Corner foot of a table-top plotter frame. It joins two 20 mm square slotted aluminium rails and stands on the table. Datum: table z = 0, foot centre x = y = 0.

- The side rail runs through along y, axis at z = 48. It has a vertical M3 tapped hole at the foot's centre.
- The cross rail starts at x = 0 and runs toward +x, axis at z = 24. The slot in its underside takes M4 nuts.
- A 6 mm wide belt passes the side rail on the +x side, reaching 10.5 mm from its axis.
- At the end of travel a 24 mm wheel, axle at z = 67.94, must stop against the foot with its axle 24.3 mm from the foot's centre in y.
- The wheel's carriage, to which the belt is tied, then reaches alongside the post on the +x side, 14.5 mm from the side rail's axis, and must clear it.
- Users may screw the foot to a board.
- It carries 70 N downward.

We need 800 a year, without moulds.

Two crossing tunnels and a flange in one piece suit printing in PETG. It lies on its outer face, so the layers run up the post and the cross rail's socket stands upright.

Both tunnels are 20.4 mm square. The side rail's is set 0.2 mm low and the cross rail's 0.2 mm high, because the screws draw one rail up to its roof and the other down to its floor. The rail axes then land on 48 and 24.

An M3 screw enters from above, through 3 mm of plastic, and an M4 from below, through 5 mm. A groove 0.8 mm deep takes the belt past the tunnel wall, which alone would stand at 10.2 mm.

The post is 29 mm deep and 62 high with a 1 mm chamfer. The wheel meets the edge at z = 61, 6.94 below its axle, so it stops √(12² - 6.94²) = 9.8 mm from the face: 24.3 from the centre. The post is 28 mm wide, so its +x face stands at 14 and clears the carriage by 0.5 mm.

A 52 x 5 mm flange has four 3.4 mm holes for a board. They lie under the side rail, so the screws need an angled driver.

The part in CadQuery (millimetres):

```python
"""Foot. Stands on z = 0, with the cross rail's socket toward +x."""

import cadquery as cq

SPAN_X = 310
CROSS_LENGTH = 310
SIDE_Z = 48
CROSS_Z = 24
FIT, LEAD_IN = 0.4, 0.5  # play of a rail in a printed tunnel, chamfer of its mouth
M3_CLEAR = 3.4
M4_CLEAR = 4.5
TAB = 5
RAIL = 20
HALF = RAIL / 2
FOOT_W, FOOT_D, FOOT_H, FOOT_EDGE = 28, 29, 62, 1
FLANGE_D, FLANGE_T, FLANGE_HOLES = 52, 5, (16, 40)
FOOT_WINDOW, FOOT_SINK_D, FOOT_SINK = 19, 7, 1
BELT_GROOVE_W, BELT_GROOVE = 8, 0.8
CROSS_SCREW, CROSS_SCREW_POCKET = 7, 8.5  # from the cross rail's end
ON_FLOOR = (True, True, False)

tunnel = RAIL + FIT
foot = (
    cq.Workplane("XY")
    .box(FOOT_W, FOOT_D, FOOT_H, centered=ON_FLOOR)
    .faces(">Z")
    .edges()
    .chamfer(FOOT_EDGE)
    .union(cq.Workplane("XY").box(FOOT_W, FLANGE_D, FLANGE_T, centered=ON_FLOOR))
)

# The side rail is drawn up against its tunnel's roof, the cross rail down on its socket's floor.
side_tunnel = cq.Workplane("XY", origin=(0, 0, SIDE_Z - FIT / 2)).box(tunnel, FOOT_D, tunnel)
cross_socket = cq.Workplane(
    "XY", origin=((SPAN_X - CROSS_LENGTH) / 2, 0, CROSS_Z + FIT / 2)
).box(FOOT_W, tunnel, tunnel, centered=(False, True, True))
foot = foot.cut(side_tunnel).cut(cross_socket)

mouths = foot.faces("|Y or >X").vals()
foot = foot.newObject(
    [e for face in mouths for wire in face.innerWires() for e in wire.Edges()]
).chamfer(LEAD_IN)

# the belt's way to the carriage
belt_groove = cq.Workplane("XY", origin=(tunnel / 2, 0, SIDE_Z)).box(
    2 * BELT_GROOVE, FOOT_D, BELT_GROOVE_W
)
window = cq.Workplane("XY", origin=(0, 0, CROSS_Z)).box(FOOT_W, FOOT_WINDOW, FOOT_WINDOW)
foot = foot.cut(belt_groove).cut(window)

foot = (
    foot.faces(">Z")
    .workplane(origin=(0, 0, FOOT_H))
    .pushPoints([(0, 0)])
    .cboreHole(M3_CLEAR, FOOT_SINK_D, FOOT_SINK, depth=FOOT_H - SIDE_Z)
    .faces("<Z")
    .workplane(origin=(0, 0, 0))
    .pushPoints([(CROSS_SCREW, 0)])
    .cboreHole(M4_CLEAR, CROSS_SCREW_POCKET, CROSS_Z - HALF - TAB, depth=CROSS_Z)
    .rarray(*FLANGE_HOLES, 2, 2)
    .hole(M3_CLEAR, FLANGE_T)
)

result = foot
```
